On top of a sealed oil tank, a red marker 14 mm across shows the oil level, and people must see it from all round through a window that keeps the oil in. Measured from the window's seat, the marker's top rises to 48.4 mm. The seat is a rubber ring of 18 mm bore and 30 mm outside. A ring nut with a 24 mm opening holds the window down through a fibre washer of 24 mm bore and 30 mm outside. The oil reaches 100 °C and 20 kPa; outside there is sun, rain and frost to -25 °C. 500 a year.

Hot oil inside, frost and sunlight outside: borosilicate glass stays clear in all of them and stands the temperature difference.

The window is a closed tube, 22 mm outside with a 2 mm wall. Its 18 mm bore leaves 2 mm round the marker, and its 60 mm height leaves nearly 10 mm above it. At 20 kPa the hoop stress is only 0.02 × 9 / 2 = 0.09 MPa, so the wall is set by handling.

Clamping is the greater risk to glass. The foot is a flange 30 mm across and 3 mm thick, as wide as the rubber and the washer, so it is pressed almost face to face and hardly bent. A 1 mm fillet at its root ends where the washer begins. The crown is rounded by 8 mm. The glassblower closes the tube in the flame, tools the flange and anneals the piece.

The part in CadQuery (millimetres):

```python
"""Gauge dome."""

import cadquery as cq

DOME_GASKET = (18, 30, 2)
DOME_D, DOME_H, DOME_CROWN, DOME_WALL, DOME_FLANGE_T, DOME_ROOT = 22, 60, 8, 2, 3, 1

outer, inner, flange = DOME_D / 2, DOME_D / 2 - DOME_WALL, DOME_GASKET[1] / 2
dome = (
    cq.Workplane("XZ")
    .moveTo(inner, 0)
    .lineTo(flange, 0)
    .lineTo(flange, DOME_FLANGE_T)
    .lineTo(outer + DOME_ROOT, DOME_FLANGE_T)
    .tangentArcPoint((outer, DOME_FLANGE_T + DOME_ROOT), relative=False)
    .lineTo(outer, DOME_H - DOME_CROWN)
    .tangentArcPoint((outer - DOME_CROWN, DOME_H), relative=False)
    .lineTo(0, DOME_H)
    .lineTo(0, DOME_H - DOME_WALL)
    .lineTo(outer - DOME_CROWN, DOME_H - DOME_WALL)
    .tangentArcPoint((inner, DOME_H - DOME_CROWN), relative=False)
    .close()
    .revolve(360, (0, 0, 0), (0, 1, 0))
)

result = dome
```
